Springs push a stripper plate away from the 75 mm thick shoe of a stamping die, and this piece is what stops it. Measured from the shoe's face, the stripper's back must rest 60 mm in front. The shoe has a 26 mm hole, which widens 48 mm behind the face into a pocket 40 x 31 mm, open at the back but closed by the press ram in use. The piece holds about 5 kN at rest, and takes the knock each time the stripper returns, up to 60 times a minute. It must let the stripper move 14 mm toward the shoe. The stripper has a 13.5 mm hole, with a seat for a screw head 21 mm from its back, and it has to come off with nobody able to reach behind the shoe. We make 24 a year.

From the shoulder in the shoe to the stripper's back is 48 + 60 = 108 mm, so that is the shank's length. Pieces for one stripper are matched, or it would rest askew.

The head is 38 mm across, with two flats 30 mm apart. In the 31 mm pocket it can turn only a few degrees, so an M12 screw is worked from the stripper side alone. It is 12 mm thick, which leaves 15 mm behind it for the 14 mm of travel.

The 25 mm shank runs with 0.5 mm a side. Around its M12 thread 378 mm² remain, 13 MPa at 5 kN; the head bears on 476 mm² of the shoe at 11 MPa, which leaves margin for the knocks. The thread is 33 mm deep and takes 29 mm of a 50 mm screw. Turned from 42CrMo4, then drilled, tapped and milled on the flats.

The part in FreeCAD (millimetres):

```python
"""Spool. z = 0 is the head's shoulder, 48 mm behind the shoe's face; +z points to the stripper."""

import FreeCAD as App
import Part
from FreeCAD import Vector

SHOE_T = 75
BACKING_T, PLATE_T = 16, 30
STROKE, RESERVE = 9.5, 4.5
TRAVEL = STROKE + RESERVE
PLATE_TOP = BACKING_T + PLATE_T
STRIPPER_Z = PLATE_TOP + TRAVEL
EDGE = 1
CORE = {5: 4.2, 6: 5, 8: 6.8, 10: 8.5, 12: 10.2, 16: 14, 24: 21}  # tap drills
RUN_OUT = {5: 2.5, 6: 3, 8: 4, 10: 5, 12: 6, 24: 9}  # drilled beyond a blind thread
SPOOL_D, SPOOL_HEAD, SPOOL_FLATS, SPOOL_HEAD_T = 25, 38, 30, 12
SPOOL_SEAT = SPOOL_HEAD_T + TRAVEL + 1 - SHOE_T  # a spool pushed back against the ram is still within its screw's reach
SPOOL_L, SPOOL_THREAD = STRIPPER_Z - SPOOL_SEAT, 33


def hole(place, d, depth):
    return Part.makeCylinder(d / 2, depth, place - Vector(0, 0, depth))


def tapped(place, d, depth):
    return [hole(place, CORE[d], depth + RUN_OUT[d]), hole(place, d, depth)]


body = Part.makeCylinder(SPOOL_D / 2, SPOOL_L)
head = Part.makeCylinder(SPOOL_HEAD / 2, SPOOL_HEAD_T, Vector(0, 0, -SPOOL_HEAD_T))
spool = body.fuse(head).removeSplitter()

ends = [
    e for e in spool.Edges
    if isinstance(e.Curve, Part.Circle)
    and (abs(e.CenterOfMass.z + SPOOL_HEAD_T) < 1e-4 or abs(e.CenterOfMass.z - SPOOL_L) < 1e-4)
]
spool = spool.makeChamfer(EDGE, ends)

# turn the seam of the head to the side where a flat removes it
spool = spool.rotated(Vector(0, 0, 0), Vector(0, 0, 1), 90)

for tool in tapped(Vector(0, 0, SPOOL_L), 12, SPOOL_THREAD):
    spool = spool.cut(tool)

for y in (SPOOL_FLATS / 2, -SPOOL_FLATS * 3 / 2):
    corner = Vector(-SPOOL_HEAD / 2, y, -SPOOL_HEAD_T)
    spool = spool.cut(Part.makeBox(SPOOL_HEAD, SPOOL_FLATS, SPOOL_HEAD_T, corner))

result = spool
Part.show(result)
```
